Three posts set the air gap of a small holding brake. Each stands on the magnet's face and carries a fixed plate, clamped by an M3 screw through its middle. Between face and plate lie a 4.8 mm armature and a 4 mm friction disc, and 0.15 mm of free travel must remain, within 0.03 mm overall.

The armature slides along the posts and is kept from turning by them: 1.7 N m on a 30.5 mm radius, shared by three. Radially there are 7 mm of pole face to stand on. Abrasion dust is present, oil is not. 60,000 are needed a year.

Length is what matters here: 0.15 + 4.8 + 4 = 8.95 mm. A plain sleeve can be pressed and sintered cheaply in this number, and then both ends are ground, since sintering alone would not hold the gap.

The outside is 6.2 mm, which keeps the foot 0.4 mm inside both edges of the pole face. The bore is 3.2 mm for the M3 screw. That leaves 22 mm² of section; a screw tension of 2 kN puts 90 MPa on it and shortens it by about 0.006 mm, well inside the tolerance.

The armature's push is only 1.7 / 0.0305 / 3 ≈ 19 N a post, so the plain round outside serves as its guide.

The part in FreeCAD (millimetres):

```python
"""Brake spacer."""

import FreeCAD as App
import Part
from FreeCAD import Vector

AIR_GAP = 0.15  # spacers and armature are ground and the disc is faced, which holds it to 0.03
ARMATURE_T = 4.8
DISC_T = 4
SPACER_D = 6.2
SPACER_BORE = 3.2
SPACER_L = AIR_GAP + ARMATURE_T + DISC_T
outside = SPACER_D
bore = SPACER_BORE
length = SPACER_L

body = Part.makeCylinder(outside / 2, length)
hole = Part.makeCylinder(bore / 2, length + 2, Vector(0, 0, -1))

result = body.cut(hole)
Part.show(result)
```
